- Closes the front end of a model helicopter's muffler, gas-tight for good.
- The muffler is an aluminium tube, 45 mm outside with a 1 mm wall, cut square. The cap may reach 8 mm into it and 15 mm beyond its end.
- It may not stand out past the tube's 45 mm, as hands and hoses pass there.
- Exhaust gas at 0.1 bar, hot and pulsing; engine vibration.
- Nothing else is fixed to it.
- 150 a year.

Gas-tight for good, on a 1 mm aluminium wall, means a weld. The cap is therefore of weldable 6061-T6, and its shape serves the seam.

A plug of 42.9 mm enters the 43 mm bore by 4 mm. It centres the cap and backs the seam, so the thin wall is less likely to burn through. Above it a shoulder of 45 mm meets the tube's end flush.

Pressure hardly matters: 0.01 MPa on the 43 mm bore is 15 N. The 3 mm end is there for heat and for the drumming of the pulses. The cap is hollowed from behind, which leaves the plug 1.5 mm thick, nearer to the tube's 1 mm, so both sides of the seam heat more evenly.

It stands 7 mm beyond the tube. The outer edge has a 5 mm radius, kind to hands and hoses, and the inner corner has 1 mm, which still leaves over 2 mm of metal between them. It is turned from bar.

CAD program (build123d, mm):

```python
"""Muffler cap."""

import math
from build123d import *

PLAY = 0.05
LEAD = 0.3
MUFFLER_D = 45
MUFFLER_WALL = 1
Z = Vector(0, 0, 1)


def closed(runs):
    """A face from corners given as (point), (start, end) or (start, middle, end), joined by lines."""
    edges = []
    for run, following in zip(runs, runs[1:] + runs[:1]):
        if len(run) > 1:
            edges.append(Edge.make_three_point_arc(*run) if len(run) == 3 else Edge.make_line(*run))
        if (following[0] - run[-1]).length > 1e-6:
            edges.append(Edge.make_line(run[-1], following[0]))
    face = Face(Wire(edges))
    return face if face.normal_at().Z > 0 else -face


def outline(corners):
    """A polygon of corners (x, y), (x, y, fillet) or (x, y, -chamfer)."""
    points, runs = [Vector(c[0], c[1]) for c in corners], []
    for k, corner in enumerate(corners):
        size, here = corner[2] if len(corner) > 2 else 0, points[k]
        back, on = (points[k - 1] - here).normalized(), (points[(k + 1) % len(points)] - here).normalized()
        half = math.acos(max(-1, min(1, back.dot(on)))) / 2
        if size > 0:
            leg = size / math.tan(half)
            runs.append((here + back * leg, here + (back + on).normalized() * (size / math.sin(half) - size), here + on * leg))
        else:
            runs.append((here - back * size, here - on * size) if size else (here,))
    return closed(runs)


def turned(corners, at=(0, 0, 0), along=Z, mode=Mode.ADD):
    """Revolves corners (radius, height) about an axis."""
    revolve(Plane(at, z_dir=along).location * (Plane.XZ * outline(corners)), Axis(at, along), mode=mode)


r, plug = MUFFLER_D / 2, MUFFLER_D / 2 - MUFFLER_WALL - PLAY
with BuildPart() as part:
    turned([(0, 7), (r, 7, 5), (r, 0), (plug, 0), (plug, -4, -LEAD), (plug - 1.5, -4), (plug - 1.5, 4, 1), (0, 4)])

result = part.part
```
